Cooling water reaches a lifting head through a hose loop that flexes over 300 mm of travel. At the head the loop must end in something solid that takes the hose's pull and passes the water on to a thinner line. There are two per system, one for feed and one for return, so 40 a year.

Your part bolts behind a 2 mm sheet bracket with three 9 mm holes in an upright row, 63 mm apart. Take the middle hole, on the bracket's rear face, as datum.

- The hose's union screws in along the row, from above on the feed and from below on the return. Its thread is M16 × 1.5, 24 mm long, with a 21 mm hexagon.
- The thinner line's fitting has a G1/4 thread 7 mm long and must point away from the bracket.

The water is at about 20 °C. Electronics are near, so no joint may loosen as the hose moves.

Both fittings and all three bolts go into one solid block, so the hose's pull never reaches the thinner line. Brass C360 stands up to water and cuts clean threads. The block is sawn from 30 × 46 mm bar, 150 mm long, and then only drilled and tapped.

The main bore runs down from the top end, 27 mm behind the bracket's face. Its first 29 mm are tapped M16 × 1.5, and it goes on at 11 mm to a depth of 50. The three M8 holes are 14 mm deep. The top one lies right in front of the M16 thread, and the 27 mm offset keeps 5 mm of metal between them.

The branch enters from the rear face, 32 mm above the middle: G1/4, 11 mm deep, then a 6 mm hole into the main bore. The outer bolts, 126 mm apart, lie evenly about the middle one, so the return's block can hang upside down.

Screwed in dry, the hose's union would be neither sealed nor locked: M16 × 1.5 is a parallel thread, and the sawn end is too rough for a washer to seal on. So the union goes in with anaerobic thread sealant along its 24 mm, on threads free of oil, and the sealant cures before the water is let in. Whoever fits the hose afterwards holds the union by its hexagon, so as not to break the cured thread loose. The three bolts go in with threadlocker.

The model, in OpenSCAD:

```openscad
// Water manifold, as it stands on the feed: y runs up the row of bolts, and z = 0 is the face against the bracket.

$fn = 96;

eps = 0.01;

G4 = 13.16;

MANIFOLD_BOLTS = [-63, 0, 63];
MANIFOLD_W = 30;
MANIFOLD_H = 150;
MANIFOLD_T = 46;
MANIFOLD_PORT = [0, MANIFOLD_H / 2, -27];
MANIFOLD_BRANCH = [0, 32, -MANIFOLD_T];

module slab(width, depth, z0, z1) {
    translate([-width / 2, -depth / 2, z0])
        cube([width, depth, z1 - z0]);
}

// Holes from z0 up through the face at z1.
module drill(d, z0, z1, at = [[0, 0]]) {
    for (p = at)
        translate([p[0], p[1], z0])
            cylinder(d = d, h = z1 - z0 + eps);
}

module manifold() {
    difference() {
        slab(MANIFOLD_W, MANIFOLD_H, -MANIFOLD_T, 0);

        drill(8, -14, 0, [for (y = MANIFOLD_BOLTS) [0, y]]);  // M8; the bolts go in with threadlocker

        translate(MANIFOLD_PORT) rotate([-90, 0, 0]) {
            drill(11, -50, 0);
            drill(16, -29, 0);  // M16 x 1.5; the union goes in with anaerobic thread sealant
        }

        translate(MANIFOLD_BRANCH) rotate([180, 0, 0]) {
            drill(G4, -11, 0);
            drill(6, -(MANIFOLD_T - 27), 0);
        }
    }
}

manifold();
```
